- Job: tie together the three plates of a robot's lower suspension arm.
- Interfaces, measured along the bar from the middle of the inner plate: plates at 0, 95.2 and 139.2 mm, each 8 mm thick steel with a 25.3 mm hole. They are welded to the bar.
- A 3 mm plate also meets the bar's side between the first two.
- The shock absorber pushes between the second and third plates. At four times the standing load the bar takes 270 N m of twist there, and about 42 N m of bending.
- Room: a fixed wall stands 5.4 mm from the middle of the inner plate, on its outer side.
- Mud, water and stones; the arm is painted after welding. A flush rubber plug then closes each end of the bar.
- Mass counts, as it hangs on the wheel. 600 a year.

Twist governs, so the metal belongs at the outside diameter. The holes set 25 mm; the wall is mine to choose. A 3 mm wall has a torsion modulus of 2,044 mm³, so 270 N m gives 132 MPa in shear. With 41 MPa of bending the combined stress is about 230 MPa. S355 bears that with a factor of 1.5, and it welds well to the plates.

A solid bar would be half as strong again but weigh 2.4 times as much.

The length is 147.2 mm, flush with the outer faces of the end plates. That leaves 1.4 mm to the fixed wall and still gives each plate its full 8 mm of seat. It is standard tube cut square with a saw, with no further machining.

CAD program (FreeCAD, mm):

```python
"""Cross bar, along z. The origin is the middle of its length; the middle of the inner plate lies at z = -69.6."""

import FreeCAD as App
import Part
from FreeCAD import Vector

WHEELBASE = 520
AXLE_Y = WHEELBASE / 2
HULL_Y = 357
POD_Y = 207
LEG_T = 8
BUSH_FLANGE = 1
END_PLAY = 0.4
LEG_GAP = END_PLAY + BUSH_FLANGE + LEG_T / 2
END_LEAD, POD_LEAD = HULL_Y - AXLE_Y, POD_Y - AXLE_Y
OUTER_LEG, INNER_LEG = END_LEAD - LEG_GAP, POD_LEAD + LEG_GAP
BAR_D, BAR_WALL, BAR_L = 25, 3, OUTER_LEG - INNER_LEG + LEG_T  # the lower arm's cross bar, twisted between the second and third plates

base = Vector(0, 0, -BAR_L / 2)
bar = Part.makeCylinder(BAR_D / 2, BAR_L, base)
bore = Part.makeCylinder(BAR_D / 2 - BAR_WALL, BAR_L + 2, base - Vector(0, 0, 1))

result = bar.cut(bore)
Part.show(result)
```
